One of four pillars under a measuring machine's guide beams also carries a service duct. Forty are needed a year.

Datum: centre of the pillar's lower end, z up, x toward the duct.

- It stands on a 266 x 480 mm foot plate and carries a 250 x 300 mm lid at z = 1630, both welded on.
- It bears about 10 kN downward. The drive pushes its top along y with up to 900 N; it should give less than 0.05 mm.
- The duct's back panel lies on the face at x = 125. The duct and its contents weigh about 15 kg.
- M5 fixings at (y, z): (±100, 790), (±100, 1510), (-15, 955), (-15, 1210) and the earth point (105, 860).
- M4 fixings at (±60, 1135), (-88, 1177) and (-88, 1283).
- The inside can't be reached once the lid is on.
- Dry indoor hall.

Stiffness sets the section, not strength. A 250 x 300 mm S235 hollow section with a 16 mm wall has about 16,000 mm² of steel, so 10 kN gives only 0.6 MPa. With the 300 mm side along the drive's push, 900 N at the top bends it FL³/3EI, or about 0.03 mm.

Hollow section is sawn to 1630 mm and welds straight to foot and lid. Its outside matches the lid, and it keeps 8 mm of foot on each side for the weld.

No nut can be held inside, so all eleven duct fixings are threads cut through the wall. Sixteen millimetres gives more than three diameters of M5. The corners have a 30 mm radius, which leaves the face flat to y = ±120. The outermost hole, at 105, is still on the flat.

CAD program (FreeCAD, mm):

```python
"""Duct pillar."""

import FreeCAD as App
import Part
from FreeCAD import Vector

RIGHT = Vector(1, 0, 0)
SIDES = (-1, 1)
PILLAR_TOP = 1690
PILLAR_W, PILLAR_D, PILLAR_R = 250, 300, 30
PILLAR_WALL, PILLAR_LID = 16, 20
FOOT_T = 40
DUCT_Z = 710
DUCT_POSTS = [(s * 100, z) for s in SIDES for z in (120, 840)]
DUCT_BUNDLE_Y = -15
DUCT_CLIP_Z = (285, 540)
EARTH_AT = (105, 190)
AIR_UNIT_Z = 420
AIR_UNIT_PITCH = 120
RELAY_AT = (-88, 560)
RELAY_PITCH = 106
PILLAR_L = PILLAR_TOP - PILLAR_LID - FOOT_T


def pair(pitch):
    return [s * pitch / 2 for s in SIDES]


def rounded_bar(width, height, radius, length):
    """An upright bar, centred on z, with its four long edges rounded."""
    bar = Part.makeBox(width, height, length, Vector(-width / 2, -height / 2, 0))
    uprights = [e for e in bar.Edges if abs(e.CenterOfMass.z - length / 2) < 1e-6]
    return bar.makeFillet(radius, uprights)


def make_pillar():
    outside = rounded_bar(PILLAR_W, PILLAR_D, PILLAR_R, PILLAR_L)
    inside = rounded_bar(PILLAR_W - 2 * PILLAR_WALL, PILLAR_D - 2 * PILLAR_WALL, PILLAR_R - PILLAR_WALL, PILLAR_L)
    return outside.cut(inside)


def make_duct_pillar():
    holes = []
    for d, points in PANEL_SCREWS.items():
        for y, z in points:
            start = Vector(PILLAR_W / 2 - PILLAR_WALL - 1, y, DUCT_Z - FOOT_T + z)
            holes.append(Part.makeCylinder(d / 2, PILLAR_WALL + 2, start, RIGHT))
    return make_pillar().cut(holes)


AIR_UNIT_SCREWS = [(x, 45) for x in pair(AIR_UNIT_PITCH)]
RELAY_SCREWS = [(0, y) for y in pair(RELAY_PITCH)]
DUCT_CLIPS = [(DUCT_BUNDLE_Y, z) for z in DUCT_CLIP_Z]
PANEL_SCREWS = {4: [(y, AIR_UNIT_Z + z) for y, z in AIR_UNIT_SCREWS] + [(RELAY_AT[0], RELAY_AT[1] + z) for _, z in RELAY_SCREWS],
                5: [*DUCT_POSTS, *DUCT_CLIPS, EARTH_AT]}  # all go through into the pillar

result = make_duct_pillar()
Part.show(result)
```
